Two axes of a glue dispenser have a ball screw whose far end needs a bearing that lets it grow with heat. The same block is the end stop. That is 400 a year.

The datum is the screw's axis, at the face toward the nut. A machined seat lies 31 mm above the axis. Its M5 clearance holes are 6.5 mm and its 4 mm dowel holes 16.5 mm to each side, in one row across the screw, 6 mm behind the face.

The bearing is 10 x 22 x 6 and starts 3.5 mm behind the face. It needs 1 mm of float. A ring buffer with a pilot 22.2 mm across and 3 mm long is pressed in ahead of it, and passes on 2,860 N when a slide hits at full speed with the motor's peak behind it: 3.6 J and 1,080 N press its 280 N/mm by 10.2 mm. An end sensor sits 21 mm to one side of the axis, on two M3 screws 19 mm apart, 4 mm behind the face. Free room: 30 mm below the axis, 45 mm to the sensor's side and 26 mm to the other, where cables pass.

The hit decides this block. 2,860 N acts 31 mm from the seat, so the foot must resist 88,700 N mm.

I mill it from 6061-T6, 42 mm wide and 12 mm thick. At the foot, less two M5 and two dowel holes, 24 mm of width remains: 88,700 / (24 × 12² / 6) = 154 N/mm², against the 240 at which 6061-T6 yields. Tipping about the foot's edge, 6 mm from the screws, pulls each M5 with 88,700 / 6 / 2 = 7.4 kN, so their threads are 11.5 mm deep and the screws must be class 12.9: the proof load of class 8.8 is only 8.2 kN.

One 22 mm bore, 10.5 mm deep, takes both buffer and bearing: 3.5 mm ahead of the bearing, 6 mm for it and 1 mm for float. An 18 mm hole goes on through the remaining 1.5 mm.

The 42 mm width also puts the side face 21 mm from the axis, where the sensor screws straight on. The dowels are pressed into the block, so it returns in line after service.

The part in OpenSCAD (millimetres):

```openscad
// Tail block. The screw's axis is Z, the face toward the nut lies at z = 0, and the seat above the axis is toward +Y.

$fn = 96;

SIDES = [-1, 1];
PITCH = [[3, 0.5], [5, 0.8]];
PRESS = -0.02;
LEAD_IN = 0.5;
DRILL_POINT = 118;

tail = 22;
drop = -42;
bolt = 6.5;
pin = 16.5;

WEB = 11;
TAIL_SINK = 3.5;
SENSOR_IN = 4;
SENSOR_EARS = 9.5;
TAIL_FLOAT = 1;
TAIL_T = 12;
TAIL_W = 6;
BLOCK_HALF = 21;

middle = -TAIL_T / 2;
foot = -drop - WEB;
eps = 0.01;

// Rotations that turn +Z out of a face
BACK = [-90, 0, 0];
LEFT = [0, -90, 0];

function tenth(v) = round(v * 10) / 10;

function drill_tip(d, depth) =
    [[d / 2, -depth], [0, -depth - d / 2 / tan(DRILL_POINT / 2)]];

// Holes from their mouths, down along -Z.
module drill(d, depth) {
    translate([0, 0, -depth - eps])
        cylinder(d = d, h = depth + 2 * eps);
}

// Blind threads, drilled two pitches deeper.
module tap(m, depth) {
    pitch = lookup(m, PITCH);
    core = tenth(m - pitch);
    rotate_extrude()
        polygon(concat(
            [[0, eps], [m / 2, eps], [m / 2, -depth], [core / 2, -depth]],
            drill_tip(core, depth + 2 * pitch)
        ));
}

// Blind dowel holes with a lead-in.
module ream(d, depth) {
    core = tenth(d - 0.2);
    rotate_extrude()
        polygon(concat(
            [[0, eps], [d / 2 + 0.3, eps], [d / 2 + 0.3, 0], [d / 2, -0.3],
             [d / 2, -depth], [core / 2, -depth]],
            drill_tip(core, depth + 0.55)
        ));
}

// An H7 seat with a lead-in.
module bore(d, depth) {
    rotate_extrude()
        polygon([
            [0, eps], [d / 2 + LEAD_IN, eps], [d / 2 + LEAD_IN, 0],
            [d / 2, -LEAD_IN], [d / 2, -depth], [0, -depth]
        ]);
}

module outline(front_r = 4, back_r = 1) {
    hull()
        for (s = SIDES) {
            translate([s * (BLOCK_HALF - front_r), -BLOCK_HALF + front_r])
                circle(r = front_r);
            translate([s * (BLOCK_HALF - back_r), foot - back_r])
                circle(r = back_r);
        }
}

difference() {
    translate([0, 0, -TAIL_T])
        linear_extrude(height = TAIL_T)
            outline();

    bore(tail, TAIL_SINK + TAIL_W + TAIL_FLOAT);
    drill(tail - 4, TAIL_T);

    for (s = SIDES) {
        translate([-BLOCK_HALF, s * SENSOR_EARS, -SENSOR_IN])
            rotate(LEFT)
                tap(3, 6);
        translate([s * bolt, foot, middle])
            rotate(BACK)
                tap(5, 11.5);
        translate([s * pin, foot, middle])
            rotate(BACK)
                ream(4 + PRESS, 6);
    }
}
```
